Two upright guide rods carry a sample lift in a bench instrument. This part stands them on the floor pan; we make 200 instruments a year.

Take the sample tube's axis as datum, on top of the 3 mm steel pan. The rods are ground to 16 mm, with M8 threads in their ends, and stand 34 mm to either side and 65 mm behind the axis. The pan has a 9 mm hole under each. A plastic ledge covers the part: its underside is 27 mm above the pan and must be supported there. The ledge has rod openings of 18.5 mm, and takes two M4 screws, 10 mm to either side of the centre and also 65 mm back, which reach 7.4 mm below its underside.

A carriage with bronze bushes runs on both rods, so they must stay parallel. Someone may push the rods' upper end with 50 N, about 280 mm above the ledge. Some saline may seep in.

Both rods must start from one accurate piece, since the thin pan cannot hold them upright. A block of 6061-T6 aluminium, 100 x 40 x 27 mm, is milled in two set-ups, then anodised. Its full height carries the ledge on its top face.

Two sockets, reamed to 16.02 mm and 8 mm deep, are cut in the same set-up, so their spacing and direction agree. An M8 screw from below the pan draws each rod's end onto the socket's flat floor. That contact resists tipping; it lies 8 mm below the 3 mm thick ledge, so the push acts 280 + 3 + 8 = 291 mm above it and gives 50 x 0.291 = 14.6 N m, shared by two rods. Below each socket 19 mm of metal remains, with a 9 mm hole for the screw. At least 8 mm of wall stands round the sockets.

Two M4 threads, 12 mm deep, take the ledge's screws between the rods.

A bare block does not stand up to the saline: where this seeps in, the aluminium pits against the stainless rods and screws. So the anodising is 10 µm thick, and sealed. That narrows the sockets by about 0.01 mm, to 16.01 mm, which still admits the rods.

The model, in FreeCAD:

```python
"""Lift foot."""

import FreeCAD as App
import Part
from FreeCAD import Vector

FOOT_H = 25
BASE_T = 3
DECK = FOOT_H + BASE_T
ROD_X = 34
ROD_Y = 65
RODS, LEDGE_SCREWS = [(s * ROD_X, ROD_Y) for s in (-1, 1)], [(s * 10, ROD_Y) for s in (-1, 1)]
ROD_SOCKET = 8
ROD_FIT = 16.02  # as reamed; the anodising narrows it to 16.01
WALL = 3
LEDGE_Z1 = 58
TOP = LEDGE_Z1 - WALL - DECK
UP, DOWN = Vector(0, 0, 1), Vector(0, 0, -1)


def bores(spots, level, d, depth, way):
    """Cylinders that start at height level and run along way."""
    return [Part.makeCylinder(d / 2, depth, Vector(x, y, level), way) for x, y in spots]


foot = Part.makeBox(100, 40, TOP, Vector(-50, ROD_Y - 20, 0))
foot = foot.cut(bores(RODS, 0, 9, 30, UP))
foot = foot.cut(bores(RODS, TOP, ROD_FIT, ROD_SOCKET, DOWN))
foot = foot.cut(bores(LEDGE_SCREWS, TOP, 4, 12, DOWN))

result = foot.removeSplitter()
Part.show(result)
```
